- Outer body of a horizontal motor spindle; 300 a year. z runs rearwards from its front face; angles anticlockwise seen from the rear, 90° on top.
- Headstock: 120 bore, its face at z 38; six M6 bolts from the front on a 133 circle, from 45°.
- Front bearing housing: 88 spigot, 11 long; six M5 on 102, from 15°.
- Cooling jacket: 98 across, z 22 to 177, pushed in from the rear with O-rings 98.9 across. Water in at z 45, out at z 145; M8 locking screw at z 170, 90°.
- Rear carrier: 98 across, z 178 to 246.
- Rear cover at z 246: four M5 on 107, from 45°; 4 mm dowels at 150° and 330°.
- Lines on a 108 circle: probe 0°, oil 34°, air 58°, drain 270°, all end to end; water from the rear, in 292°, out 248°.
- Spent oil leaves the bore at z 18 and 177.5.
- Water tested at 6 bar.

The bore and the headstock leave an 11 mm wall, and every line has to run in it. A 4 mm duct on the 108 circle has 3 mm of steel inside and 4 mm outside; the 4.8 mm water ducts have 2.6 and 3.6. Holes this long and close to a ground surface need gun drilling and a stress-relieved body, so I turn it from 42CrMo4, then bore, drill and grind it.

The flange is 147 x 24. Its counterbores are 11 wide and 12 deep, leaving 12 mm under the heads, 1 mm beside the barrel and 1.5 mm at the rim.

Cross holes join ducts and bore, and stepped seats take their plugs. The jacket's O-rings must slide past the water and screw holes. There the bore opens to 99.2 with 2 mm ramps, so a 98.9 ring passes clear; the inner wall loses 0.6. The front 22 mm stays at 88 as spigot seat and as the jacket's shoulder.

CAD program (CadQuery, mm):

```python
"""Housing."""

import cadquery as cq
from math import cos, radians, sin, tan

HOUSING_Z = 60
LOCK_Z = 230
BACK_Z = 306
JACKET_Z = 82
CARRIER_Z = 238
SLEEVE_D = 120
FLANGE_D, FLANGE_AT, FLANGE_W, BOLT_CIRCLE = 147, 14, 24, 133
FLAT_R, FLAT_ANGLES, POCKET_R, POCKET_L = 72.8, (90, 180), 59.2, 25
HEAD_CIRCLE = 102
HEAD_ANGLES = range(15, 360, 60)
SPIGOT_D = 88
BACK_CIRCLE = 107
BACK_ANGLES = range(45, 360, 90)
DUCT_CIRCLE = 108
RECESS = 0.75
DOWEL_ANGLES = (150, 330)
DOWEL_D = 4
DOWEL_IN = 7
PROBE = 0
FRONT_OIL = 34
AIR = 58
WATER_OUT = 248
DRAIN = 270
WATER_IN = 292
FRONT_DUCTS, WATER_DUCTS = (FRONT_OIL, AIR, DRAIN), (WATER_IN, WATER_OUT)
DUCT_PLUG = (3.5, 2)
WATER_PLUG = (6, 3)
JACKET_D = 98
CHANNEL_AT = 23
CHANNEL_LEAD = 10
CHANNEL_TURNS = 10
RELIEF_D, LEAD_IN = 99.2, 2  # the jacket's O-rings pass each hole in the housing untouched
JACKET_GAP = 1  # behind the jacket: room to grow, and the way out for spent oil
HOUSING_L = BACK_Z - HOUSING_Z
GALLERIES = CHANNEL_AT, CHANNEL_AT + CHANNEL_TURNS * CHANNEL_LEAD


def polar(d, angle, z=0):
    return cq.Vector(d / 2 * cos(radians(angle)), d / 2 * sin(radians(angle)), z)


def fore(circle, angles, z=0):
    """Mouths of holes in a face that looks forwards."""
    return [cq.Plane(polar(circle, a, z), normal=(0, 0, -1)) for a in angles]


def aft(circle, angles, z):
    """Mouths of holes in a face that looks rearwards."""
    return [cq.Plane(polar(circle, a, z), normal=(0, 0, 1)) for a in angles]


def rim(d, angles, *stations):
    """Mouths of radial holes."""
    return [cq.Plane(polar(d, a, z), normal=polar(2, a)) for a in angles for z in stations]


def chamfered(rows):
    """The corners (radius, z) of a turned outline."""
    corners, points = [cq.Vector(d / 2, z) for d, z, *_ in rows], []
    for k, (corner, row) in enumerate(zip(corners, rows)):
        sides = corners[k - 1], corners[(k + 1) % len(rows)]
        points += [corner + (side - corner).normalized() * row[2] for side in sides] if row[2:] else [corner]
    return [(p.x, p.y) for p in points]


def groove(mouth, root, z, width, ramp):
    """Two diameters, its middle, its width and the length of each sloped side."""
    half = width / 2
    return [(mouth, z - half - ramp), (root, z - half), (root, z + half), (mouth, z + half + ramp)]


def turned(outside, inside, grooves):
    """Revolves the half section between two outlines, with the grooves in its bore."""
    inside = sorted(inside + [row for g in grooves for row in g], key=lambda row: row[1])
    return cq.Workplane("XZ").polyline(chamfered(outside + inside[::-1])).close().revolve(360, (0, 0), (0, 1))


def holes(mouths, d, depth, tap=None, point=140):
    """Holes with their drill points and threads; tap: (diameter, pitch, depth)."""
    outline = [(0, 0)]
    if tap:
        outline += [(tap[0] / 2, 0), (tap[0] / 2, -tap[2]), (d / 2, -tap[2])]
    else:
        outline += [(d / 2, 0)]
    outline += [(d / 2, -depth), (0, -depth - d / 2 / tan(radians(point / 2)))]
    drill = cq.Workplane("XZ").polyline(outline).close().revolve(360, (0, 0), (0, 1)).val()
    return cq.Compound.makeCompound([drill.moved(m.location) for m in mouths])


def plugged(mouths, depth, plug=DUCT_PLUG):
    """Cross holes, and the reamed seats on which their plugs stop."""
    return holes(mouths, plug[0] - 1, depth, point=118), holes(mouths, *plug, point=118)


def recesses(mouths):
    """O-ring recesses."""
    return holes(mouths, 7.2, RECESS, point=180)


def tapped_m5(mouths):
    return holes(mouths, 4.2, 13, (5, 0.8, 10.5))


HOUSING_OUT = [(SLEEVE_D, 0, 0.5), (SLEEVE_D, FLANGE_AT), (FLANGE_D, FLANGE_AT, 0.5), (FLANGE_D, FLANGE_AT + FLANGE_W, 0.5),
               (SLEEVE_D, FLANGE_AT + FLANGE_W), (SLEEVE_D, HOUSING_L, 0.5)]
HOUSING_IN = [(SPIGOT_D, 0, 0.5), (SPIGOT_D, JACKET_Z - HOUSING_Z), (JACKET_D, JACKET_Z - HOUSING_Z), (JACKET_D, HOUSING_L - LEAD_IN), (RELIEF_D, HOUSING_L, 0.2)]
BOLTS = fore(BOLT_CIRCLE, range(45, 360, 60), FLANGE_AT)
HOUSING_FORE = [
    holes(BOLTS, 11, 12, point=180),  # flange counterbores
    holes(BOLTS, 6.6, FLANGE_W + 1),  # flange holes for M6
    tapped_m5(fore(HEAD_CIRCLE, HEAD_ANGLES)),
    recesses(fore(DUCT_CIRCLE, (PROBE, *FRONT_DUCTS))),
]
HOUSING_AFT = [tapped_m5(aft(BACK_CIRCLE, BACK_ANGLES, HOUSING_L)), recesses(aft(DUCT_CIRCLE, FRONT_DUCTS + WATER_DUCTS, HOUSING_L))]
HOUSING_DOWELS = holes(aft(BACK_CIRCLE, DOWEL_ANGLES, HOUSING_L), DOWEL_D, DOWEL_IN + 1.5)
WATER_AT = [(a, JACKET_Z - HOUSING_Z + z) for a, z in zip(WATER_DUCTS, GALLERIES)]
HOUSING_DUCTS = [holes(aft(DUCT_CIRCLE, (PROBE, *FRONT_DUCTS), HOUSING_L), 4, HOUSING_L + 1),
                 *[holes(aft(DUCT_CIRCLE, [a], HOUSING_L), 4.8, HOUSING_L - z + 4, point=118) for a, z in WATER_AT]]
WATER_PLUGS = [rim(SLEEVE_D, [a], z)[0] for a, z in WATER_AT]
HOUSING_PLUGS = rim(FLANGE_D, [DRAIN], FLANGE_AT + 4) + rim(SLEEVE_D, [DRAIN], CARRIER_Z - JACKET_GAP / 2 - HOUSING_Z)
WATER_CROSS, HOUSING_CROSS = plugged(WATER_PLUGS, 16, WATER_PLUG), plugged(HOUSING_PLUGS, 30)
HOUSING_RELIEFS = [*[groove(JACKET_D, RELIEF_D, z, 6, LEAD_IN) for _, z in WATER_AT], groove(JACKET_D, RELIEF_D, LOCK_Z + 2.5 - HOUSING_Z, 15, LEAD_IN)]
PICKUPS = rim(2 * FLAT_R, FLAT_ANGLES, FLANGE_AT + FLANGE_W / 2)
PICKUP_HOLES = holes(PICKUPS, 6.8, 16, (8, 1.25, 13))  # M8 for a pick-up or lifting eye
LOCK = rim(2 * POCKET_R, [90], LOCK_Z - HOUSING_Z)
LOCK_HOLE = holes(LOCK, 6.8, 16, (8, 1.25, 13.5))  # M8 for the jacket screw

housing = turned(HOUSING_OUT, HOUSING_IN, HOUSING_RELIEFS)
for flat in PICKUPS:
    housing = housing.cut(cq.Workplane(flat).box(FLANGE_W, FLANGE_W, 2, centered=(True, True, False)))
for pocket in LOCK:
    housing = housing.cut(cq.Workplane(pocket).box(POCKET_L, POCKET_L, 2, centered=(True, True, False)))
for pattern in (*HOUSING_FORE, *HOUSING_AFT, HOUSING_DOWELS, *HOUSING_DUCTS, *WATER_CROSS, *HOUSING_CROSS, PICKUP_HOLES, LOCK_HOLE):
    housing = housing.cut(pattern)

result = housing
```
